Twelve of these a year form the tops and bottoms of hollow swinging arms, two arms to a machine. An arm is 420 mm high, and its side webs are bent from 9.53 mm sheet with 16 mm inside radius. Seen from above, with x from the machine's middle and y to the rear, the inner web's outer surface runs at x = 1,180 from y = 1,060 to -877, slants inward at 40° to x = 800 at y = -1,330, and goes on to -1,445. The outer web's runs at 1,380, turns at -950, and reaches 1,030 at -1,367. An M12 lashing eye goes through the top at (1,280, 520), into a DIN 929 weld nut under the plate. End stops bend the arm with up to 25 kN m and strike its top with 36 kN at x = 1,335, y = ±700. A diaphragm stands below the front one only.

In a box arm these plates are the flanges. With 200 x 9.53 mm of S235 and 410 mm between the plates, 25 kN m gives 61 kN in each, or 32 MPa.

The plate is laser cut in one piece, 2,505 mm long, so no joint falls at the kinks, where the force turns. Its corners follow the bent webs: 16 mm radius inside the bends and 25.5 outside, which keeps the edges flush for welding.

The 15 mm eye hole is in every plate. One shape then serves top and bottom, and turned over it serves the other arm. The hole admits the weld nut's 14.8 mm collar, for which the usual 13.5 mm of an M12 screw is 1.3 mm too small.

The bare plate under the rear stop is the weak place. The blow falls 45 mm from the outer edge, near the web. Reckoned as a round plate clamped between the webs, 181 mm across, the steel there sees some 490 MPa under 36 kN, twice the 235 MPa at which it yields. So the diaphragm's designer is asked for one more in each arm, at y = 700: 181 x 401 x 9.53 mm like the front one, and welded to both webs and the top plate before the bottom plate closes the arm. The top plate's weld matters, as a gap there would let the plate bend first. Even if the outer web takes the whole blow, 36 kN over 401 x 9.53 mm of the diaphragm's edge is 9 MPa in shear. The blow has to be tested with it in. The plate needs no change for it, and the model below draws the plate alone.

CAD program (CadQuery, mm):

```python
"""Arm plate."""

from math import radians, tan
import cadquery as cq

T10 = 9.53
WELD_NUT_HOLE = 15  # admits the 14.8 collar of a DIN 929 weld nut M12
ARM_X = (1180, 1380)
ARM_BACK = 1060
ARM_KINK = -950
ARM_ANGLE = 40
ARM_R = 16
POST_X = (800, 1030)
POST_Y = (-1705, -1445)
ARM_EYE_Y = 520
FRAME_T = T10

ARM_MID = sum(ARM_X) / 2


def arm_path(k):
    """The inner (0) or outer (1) line of the right arm seen from above, from its tail to the post."""
    kink = ARM_KINK + (0 if k else (ARM_X[1] - ARM_X[0]) * tan(radians(ARM_ANGLE / 2)))
    second = kink - (ARM_X[k] - POST_X[k]) / tan(radians(ARM_ANGLE))
    return [(ARM_X[k], ARM_BACK), (ARM_X[k], kink), (POST_X[k], second), (POST_X[k], POST_Y[1])]


def upright(point):
    """Selects the upright edge at a corner (x, y) of the plate."""
    return cq.selectors.NearestToPointSelector((*point, 0))


inner, outer = arm_path(0), arm_path(1)

result = (
    cq.Workplane("XY")
    .polyline(outer + inner[::-1])
    .close()
    .moveTo(ARM_MID, ARM_EYE_Y)
    .circle(WELD_NUT_HOLE / 2)
    .extrude(FRAME_T / 2, both=True)
    .edges(upright(inner[1]) + upright(outer[2]))
    .fillet(ARM_R)
    .edges(upright(outer[1]) + upright(inner[2]))
    .fillet(ARM_R + FRAME_T)
)
```
